A robot's crosswise carriage drags the moving end of a cable chain along with it. The link between the two is to be designed.

Datums: the axis of the drive pinion, which is upright, and the underside of the aluminium shelf above it.

- The shelf is 12 mm thick. Its right edge is 50 mm to the right of the axis, and it ends 43 mm behind the axis.
- The chain's end link is 64 mm wide. Its top face lies 11 mm below the shelf's underside. Two M4 screws come up through it, 31 mm to the right of the axis and 47 and 71 mm behind it.
- The pinion, 47.6 mm across its teeth, is lowered through the shelf after this part is fitted.
- Pull from the chain: up to 30 N either way, reversing at every stroke.
- One per robot, 600 a year.

The chain hangs below the shelf and mostly behind its end, so the bracket is an angle: a flat plate over the chain's end link, and one leg that rises against the shelf's right edge. It is laser cut from 1.9 mm steel, folded once and powder coated.

The leg is 92 mm long and 23.5 mm high, enough to cover the shelf's 12 mm edge. Two M4 screws, 30 mm apart, enter that edge at mid thickness.

The plate is 32 mm wide where it carries the chain. Toward the front it tapers to 12 mm. Left square, its edge would come within 20 mm of the pinion's axis, and the teeth, at 23.8 mm radius, could not pass down beside it.

The sheet is too thin to tap for a pull that reverses at every stroke, so two holes take M4 clinch nuts for the chain's screws.

The model, in OpenSCAD:

```openscad
/* Tow bracket. x runs to the right, y to the back and z up. The origin is on the plate's underside and the leg's outer face: 51.9 mm to the right of the pinion's axis, 59.2 mm behind it and 11 mm below the shelf's underside. */

$fn = 96;

CLEARANCE = 4.5;  // M4
SHEET = 1.9;
SHANK = 5.4;  // self-clinching M4 nut
TOW_HIGH = 23.5;
TOW_Y = [-67, 25];
TOW_HOLES = [for (y = [10, 40]) [0, TOW_Y[0] + y, 17]];
TOW_NUTS = [for (y = [-12, 12]) [-20.9, y, 0]];
BEND = 2 * SHEET;  // outer radius of the fold
CORNER = 3;
eps = 0.01;

module plate() {
    linear_extrude(SHEET)
        intersection() {
            offset(r = CORNER) offset(delta = -CORNER)
                polygon([[-32, -TOW_Y[1]], [-12, TOW_Y[0]], [0, TOW_Y[0]], [0, TOW_Y[1]], [-32, TOW_Y[1]]]);
            // the edge at the fold stays square
            translate([-BEND - 50, TOW_Y[0] - 1])
                square([50, TOW_Y[1] - TOW_Y[0] + 2]);
        }
}

// A leg folded up from the plate's right edge.
module flange() {
    translate([0, TOW_Y[1], 0])
        rotate([90, 0, 0])
            linear_extrude(TOW_Y[1] - TOW_Y[0])
                polygon([
                    [-BEND - 1, 0],
                    for (a = [0 : 3.75 : 90]) [-BEND + BEND * sin(a), BEND - BEND * cos(a)],
                    [0, TOW_HIGH],
                    [-SHEET, TOW_HIGH],
                    for (a = [90 : -3.75 : 0]) [-BEND + (BEND - SHEET) * sin(a), BEND - (BEND - SHEET) * cos(a)],
                    [-BEND - 1, SHEET]
                ]);
}

module drill(d) {
    translate([0, 0, -eps])
        cylinder(d = d, h = SHEET + 2 * eps);
}

difference() {
    union() {
        plate();
        flange();
    }
    for (spot = TOW_HOLES)
        translate(spot) rotate([0, -90, 0]) drill(CLEARANCE);
    for (spot = TOW_NUTS)
        translate(spot) drill(SHANK);
}
```
